This is the see-through, single-use body of a 1.5 mL sample tube, 20 million a year, hung in Ø11.0 to Ø11.6 mm holes cut for tubes with an 18 mm cone ending 37.8 to 39.4 mm below the hole's mouth. Measured up from that mouth, a screw cap (right-hand, Ø11.0 × 2 mm, crests Ø10.2) shuts with its Ø11.2 to Ø11.6 skirt edge at 1.5 mm and must be stopped 0.05 mm lower; its seal ring, Ø7.8 to Ø10.2, needs a flat seat at 6.8 mm, held to ±0.05 mm from that stop, and its Ø7.8 lip reaches down to 6.05 mm, with 1.5 mL to fit below. The body bears 460 N of centrifugal pull (380 N below the mouth), 1 bar, 150 N·mm from the cap and −80 to 121 °C, gives up its last drop to a pipette, and must later hold a tether loop.

The pull and the holes shape this part. A Ø12.8 flange carries it, and the body ends 37.2 mm below, so the flange always lands before the tip. The Ø10.0 band under the flange has 28.4 mm² of section: 380 N gives 13 MPa, against a yield of about 30 MPa for clear medical polypropylene.

Injection moulding suits the volume. Cone and barrel come from a seamless cavity; slides form the bead, flange and neck; a core with 0.5° draft forms the bore. Walls of 0.9 to 1.2 mm leave 1.63 mL below the lip. The floor is rounded at R1.2 for the last drop.

The Ø10.8 bead clears the smallest hole and leaves a 1.1 mm groove for the tether loop.

A Ø11.6 step stops the cap. The rim stands 5.35 mm above it, flat from radius 4.2 to 4.9 mm for the ring. Below the rim, a Ø10.0 pilot and a 45° run-in lead to the thread zone, drawn plain at Ø11.0.

The model, in build123d:

```python
"""Tube, heights from its tip. The mouth of the hole it hangs in is at FLANGE_Z, the flange's underside."""

from math import radians, tan
from build123d import *

TUBE_L = 44.0
TIP_D, TIP_R = 4.0, 0.2
CONE_L, CONE_D, BLEND_R = 18.0, 10.1, 40.0
BARREL_D, BARREL_TOP = 10.4, 34.2
BAND_D, ROOT_R = 10.0, 0.15
BEAD_D, BEAD_Z, BEAD_H, BEAD_RAMP, BEAD_R = 10.8, 34.9, 1.2, 0.7, 0.3
FLANGE_D, FLANGE_Z, FLANGE_H, FLANGE_R = 12.8, 37.2, 1.3, 0.2
STEP_D, STEP_H = 11.6, 0.15
PILOT_D, PILOT_L, RUN_IN, RIM_R = 10.0, 0.4, 0.5, 0.1  # plain end of the neck: it finds the cap, and keeps the thread off the rim
BORE_D, BORE_DRAFT, BORE_CONE_L, MOUTH_R = 8.1, 0.5, 16.5, 0.05  # draft in degrees
WALL, FLOOR, FLOOR_R = 0.9, 1.0, 1.2  # wall at the cone's end, and a round floor for the last drop
LEAD_L, LEAD_W = 0.5, 0.1  # lead-in at the tube's mouth
THREAD_D = 11.0
FLANGE_TOP = FLANGE_Z + FLANGE_H
STOP_Z = FLANGE_TOP + STEP_H
THREAD_TOP = TUBE_L - PILOT_L - RUN_IN


def corners(sketch, *heights):
    """The corners of a half section that lie at these heights, off the axis."""
    return sketch.vertices().filter_by(lambda v: v.X > 0.01 and any(abs(v.Y - h) < 0.001 for h in heights))


band_r, bead_top = BAND_D / 2, BEAD_Z + BEAD_H
bore_r = BORE_D / 2 - (TUBE_L - LEAD_L - BORE_CONE_L) * tan(radians(BORE_DRAFT))
floor_r = TIP_D / 2 + FLOOR * (CONE_D - TIP_D) / 2 / CONE_L - WALL
with BuildPart() as tube:
    with BuildSketch(Plane.XZ) as outside:
        Polygon((0, 0), (TIP_D / 2, 0), (CONE_D / 2, CONE_L), (BARREL_D / 2, BARREL_TOP), (band_r, BARREL_TOP),  # cone and barrel
                (band_r, BEAD_Z), (BEAD_D / 2, BEAD_Z + BEAD_RAMP), (BEAD_D / 2, bead_top), (band_r, bead_top),  # bead
                (band_r, FLANGE_Z), (FLANGE_D / 2, FLANGE_Z), (FLANGE_D / 2, FLANGE_TOP),  # flange
                (STEP_D / 2, FLANGE_TOP), (STEP_D / 2, STOP_Z), (THREAD_D / 2, STOP_Z), (THREAD_D / 2, THREAD_TOP),  # step and thread
                (PILOT_D / 2, TUBE_L - PILOT_L), (PILOT_D / 2, TUBE_L), (0, TUBE_L), align=None)  # pilot and rim
        fillet(corners(outside, 0), TIP_R)
        fillet(corners(outside, CONE_L), BLEND_R)
        fillet(corners(outside, BEAD_Z + BEAD_RAMP, bead_top).group_by(Axis.X)[-1], BEAD_R)
        fillet(corners(outside, FLANGE_TOP).group_by(Axis.X)[-1] + corners(outside, FLANGE_Z), FLANGE_R)
        fillet(corners(outside, BARREL_TOP, BEAD_Z).group_by(Axis.X)[0], ROOT_R)
        fillet(corners(outside, STOP_Z).group_by(Axis.X)[0] + corners(outside, TUBE_L), RIM_R)
    revolve(axis=Axis.Z)
    with BuildSketch(Plane.XZ) as bore:  # holds 1.6 mL below the cap's lip
        Polygon((0, FLOOR), (floor_r, FLOOR), (bore_r, BORE_CONE_L),
                (BORE_D / 2, TUBE_L - LEAD_L), (BORE_D / 2 + LEAD_W, TUBE_L), (0, TUBE_L), align=None)
        fillet(corners(bore, FLOOR), FLOOR_R)
        fillet(corners(bore, BORE_CONE_L), BLEND_R)
    revolve(axis=Axis.Z, mode=Mode.SUBTRACT)
    fillet(tube.faces().sort_by(Axis.Z)[-1].inner_wires()[0].edges(), MOUTH_R)

result = tube.part
```
